This piece hangs under a robot's turret and pushes over a swinging stop lever at the end of the swivel's travel. 400 a year, on an open shop floor.

The datum is the centre of its flat seat, 142 mm from the swivel axis. The seat has M12 threads 38 mm to each side, along the direction of travel, and a 12 mm reamed hole in the middle, 14.2 mm deep. The lever pivots on a radial line 191 mm below the seat. Its finger is 16 mm wide, spans 132 to 164 mm from the swivel axis and ends 164 mm above the pivot; a wider head begins 54 mm below the seat. The lever must lean 8 degrees when the turret is 1 degree past the half turn, in both directions. At the hardest stop it leans 20.5 degrees and pushes back with 40 kN on the piece's lowest edge, as the finger's face slopes away above that. Stay within 170 mm of the swivel axis.

The piece is a short cantilever that takes 40 kN from either side, so it is milled from 42CrMo4, bought tempered to a 750 MPa yield, and blackened.

It steps down from 102 to 50 to 20 mm wide, at 12, 25 and 46 mm depth, and is 28 mm thick. The tongue's 20 mm width sets the timing. At 1 degree past the half turn its leading face is 2.5 + 10 = 12.5 mm from the middle, where it meets the finger leaning 8 degrees. The 50 mm step ends 2 mm above the upright finger. The tongue ends 8 mm above the lever's head, yet still overlaps the leaning finger by 11 mm.

At the hardest stop the turret is 13 degrees past the half turn, so the tongue meets the sloping finger with its lower outer corner, 21 mm below the root and 14 mm off the middle. At the root, bending gives 40,000 × 21 / (28 × 20² / 6) = 450 MPa and twist 40,000 × 14 / (0.227 × 28 × 20²) = 220 MPa. Together they make √(450² + 3 × 220²) = 590 MPa, under the yield of 750. The corner itself will bruise, so renew the piece after such a stop. The wide foot spreads the tilt over two M12 screws. A hardened 12 mm dowel in a blind central hole takes the shear, at 40,000 / 113 = 354 MPa, so the screws needn't.

The model, in build123d:

```python
"""Stop dog."""

import math
from dataclasses import dataclass
from build123d import *

X, Y, Z = Vector(1, 0, 0), Vector(0, 1, 0), Vector(0, 0, 1)
DOWN = (Align.CENTER, Align.CENTER, Align.MAX)
PITCH = {3: 0.5, 4: 0.7, 5: 0.8, 6: 1, 8: 1.25, 10: 1.5, 12: 1.75}  # ISO 261 coarse
CLEAR = {3: 3.4, 4: 4.5, 5: 5.5, 6: 6.6, 8: 9, 10: 11, 12: 13.5, 16: 18}
CAP_HEAD = {3: 5.5, 4: 7, 5: 8.5, 6: 10, 8: 13, 10: 16, 12: 18}  # ISO 4762


def on(point, out):
    """The plane through point that looks along out."""
    side = Y if abs(out.X) > 0.5 else X
    return Plane(point, x_dir=side - out * side.dot(out), z_dir=out)


def path(corners, inset=0):
    """Lines (a, b) and arcs (a, middle, b) counter-clockwise through corners (u, v) or (u, v, radius), moved inward by inset."""
    if sum(a[0] * b[1] - a[1] * b[0] for a, b in zip(corners, corners[1:] + corners[:1])) < 0:
        corners = corners[::-1]
    bends = []
    for before, here, after in zip(corners[-1:] + corners[:-1], corners, corners[1:] + corners[:1]):
        come, go = (Vector(*here[:2]) - Vector(*before[:2])).normalized(), (Vector(*after[:2]) - Vector(*here[:2])).normalized()
        half = math.atan2(come.cross(go).Z, come.dot(go)) / 2
        inward, sense = Z.cross(come + go).normalized(), math.copysign(1, half)
        corner = Vector(*here[:2]) + inward * inset / math.cos(half)
        radius = max(here[2] - sense * inset, 0.2) if len(here) > 2 and here[2] else 0
        reach = radius * abs(math.tan(half))
        bends.append((corner - come * reach, corner + inward * sense * radius * (1 / math.cos(half) - 1), corner + go * reach))
    pieces = [piece for bend, following in zip(bends, bends[1:] + bends[:1]) for piece in (bend, (bend[2], following[0]))]
    return [piece for piece in pieces if (piece[0] - piece[-1]).length > 1e-6]


def outline(corners, inset=0):
    """The face within that path; a plain number is a circle's diameter."""
    if isinstance(corners, (int, float)):
        return Face(Wire.make_circle(corners / 2 - inset))
    return Face(Wire([Edge.make_three_point_arc(*p) if len(p) == 3 else Edge.make_line(*p) for p in path(corners, inset)]))


def turned(profile, plane=Plane.XY):
    """A section (r, z) turned about the plane's normal."""
    with BuildPart() as body:
        revolve(plane * (Plane.XZ * outline(profile)), Axis(plane.origin, plane.z_dir))
    return body.part


@dataclass
class Holes:
    """Holes of one kind: their mouths, the way these look, and their sizes. kind: drilled, tapped or reamed."""

    at: list
    out: Vector
    d: float
    depth: float
    kind: str = "drilled"
    through: bool = False
    counterbore: tuple = None
    fine: float = None

    @property
    def pitch(self):
        return self.fine or PITCH[self.d]

    @property
    def core(self):
        """Diameter and depth of the drill that goes first."""
        d = {"tapped": lambda: round(self.d - self.pitch + 0.001, 1), "reamed": lambda: round(self.d - (0.2 if self.d <= 13 else 0.5), 1), "drilled": lambda: self.d}[self.kind]()
        return d, self.depth + (0 if self.through or self.kind == "drilled" else 2 * self.pitch if self.kind == "tapped" else 1)

    def cut(self):
        section, top = [(0, 0)], 0
        for d, depth in filter(None, [self.counterbore, (self.d, self.depth), self.core]):
            if depth > top:
                section, top = section + [(d / 2, -top), (d / 2, -depth)], depth
        hole = turned(section + [(0, -top)])
        with Locations(*[on(p, self.out) for p in self.at]):
            add(hole, mode=Mode.SUBTRACT)

    def heads(self, grip=0):
        """Where screws stand whose heads bear grip above these mouths, or in their counterbores."""
        rise = grip - (self.counterbore[1] if self.counterbore else 0)
        return [Location(on(p + self.out * rise, self.out)) for p in self.at]

    def threads(self):
        return [{"male": False, "d": self.d, "pitch": self.pitch, "from": tuple(p), "to": tuple(p - self.out * self.depth)} for p in self.at]


def clearance(at, out, m, depth, sunk=0):
    return Holes(at, out, CLEAR[m], depth, through=True, counterbore=(CAP_HEAD[m] + (0.5 if m < 5 else 1), sunk) if sunk else None)


def machine(*features):
    for feature in features:
        feature.cut()


DOWEL = (6, 16)
DOG_DOWEL = (12, 30)


def dowel_hole(at, out, size=DOWEL, press=0):
    """The dog's dowel is shut in: its chamfers go past the reamed part, and it has 0.2 to each floor."""
    return Holes([at], out, size[0] - press, size[1] / 2 + (-0.8 if size is DOG_DOWEL else 0.5), "reamed")


DOG_SCREWS_Y = 38
DOG_T, DOG_STEPS = 28, [(102, 12), (50, 25), (20, 46)]  # width, and depth below the turret
DOG_HOLES = clearance([Vector(0, y, -DOG_STEPS[0][1]) for y in (-DOG_SCREWS_Y, DOG_SCREWS_Y)], -Z, 12, DOG_STEPS[0][1])
DOG_DOWEL_HOLE = dowel_hole(Vector(), Z, DOG_DOWEL)

with BuildPart() as dog:
    for width, depth in DOG_STEPS:
        Box(DOG_T, width, depth, align=DOWN)
    machine(DOG_HOLES, DOG_DOWEL_HOLE)

result = dog.part
```
